Close the open side of a toy's air valve and carry the rotor inside it. Use the rotor's axis as z; the housing's rim lies at z = −6.

The housing measures 24.4 × 34 mm outside and 21.4 × 31 mm inside, centred at x = 0.3, y = 0. Two bosses inside end at z = −4.7, with pilot holes at (7.8, 13) and (−7.8, −13) for 2.2 × 9.5 mm tapping screws.

The rotor has a 10.2 mm bore, open from z = −3.2 up to a seat at z = 0.4, and turns 20° each way. It needs guiding there, but must float along z, because a spring presses it away from you with 50 N. The spring is 7.4 mm across and 8.0 mm long as fitted, and stands between the rotor's seat and your part. A child's finger pushes the lever sideways. There is free room behind the valve. 50,000 a year.

The spring's 8.0 mm length puts its foot at z = −7.6, below the housing's rim. So the middle of the cover is a cup that stands 1.4 mm proud at the back, with a 1.3 mm floor.

The same cup serves as the rotor's pivot. Outside it is 10.0 mm, with 0.2 mm of play in the rotor's bore, which it enters by just under 3 mm. Inside it is 7.7 mm, to keep the spring upright. It ends 0.7 mm short of the rotor's seat, so the spring alone presses the rotor.

Round it lies a 1.5 mm plate with the housing's outline. A raised pad, 1.3 mm high, fits inside the walls, locates the cover and meets the bosses. Plate and pad together carry the spring's thrust to the screws, 25 N each, through 2.4 mm holes. The cover is moulded in ABS in two plain halves, with no undercut.

The part in CadQuery (millimetres):

```python
"""Valve cover."""

import cadquery as cq

VALVE_X, VALVE_HALF, VALVE_Z, VALVE_WALL = (-11.9, 12.5), 17, (-6, 6), 1.5
COVER_PAD = 1.3
ROTOR_PIN = 10
VALVE_SPRING_D = 7.4
VALVE_SPRING_Z = (-7.6, 0.4)
VALVE_SCREWS = [(7.8, 13), (-7.8, -13)]
VALVE_SCREW = (2.2, 9.5)


def profile(*points):
    """A half section (radius, height) to revolve about z."""
    return cq.Workplane("XZ").polyline(points).close()


VALVE_MIDDLE, VALVE_LENGTH = sum(VALVE_X) / 2, VALVE_X[1] - VALVE_X[0]
ROTOR_FOOT = VALVE_Z[0] + COVER_PAD

r, cup, floor, top = ROTOR_PIN / 2, VALVE_SPRING_D / 2 + 0.15, VALVE_SPRING_Z[0], VALVE_SPRING_Z[1] - 0.7
inside = cq.Workplane("XY", origin=(VALVE_MIDDLE, 0, VALVE_Z[0]))
cover = (
    inside.rect(VALVE_LENGTH - 0.1, 2 * VALVE_HALF - 0.1)
    .extrude(-VALVE_WALL)
    .edges("|Z")
    .fillet(1)
)
# locates the cover and carries the spring's thrust
pad = inside.rect(VALVE_LENGTH - 2 * VALVE_WALL - 0.1, 2 * (VALVE_HALF - VALVE_WALL) - 0.1).extrude(COVER_PAD)
# the rotor's pivot, which is also the spring's cup
pivot = profile(
    (0, floor - 1.3),
    (r - 0.1, floor - 1.3),
    (r, VALVE_Z[0] - VALVE_WALL),
    (r, ROTOR_FOOT),
    (r - 0.05, top - 0.3),
    (r - 0.3, top),
    (0, top),
).revolve(360, (0, 0, 0), (0, 1, 0))
spring = profile((0, floor), (cup, floor), (cup + 0.12, top), (0, top)).revolve(360, (0, 0, 0), (0, 1, 0))
screws = (
    cq.Workplane("XY")
    .pushPoints(VALVE_SCREWS)
    .circle(VALVE_SCREW[0] / 2 + 0.1)
    .extrude(VALVE_HALF, both=True)
)

result = cover.union(pad).union(pivot).cut(spring).cut(screws)
```
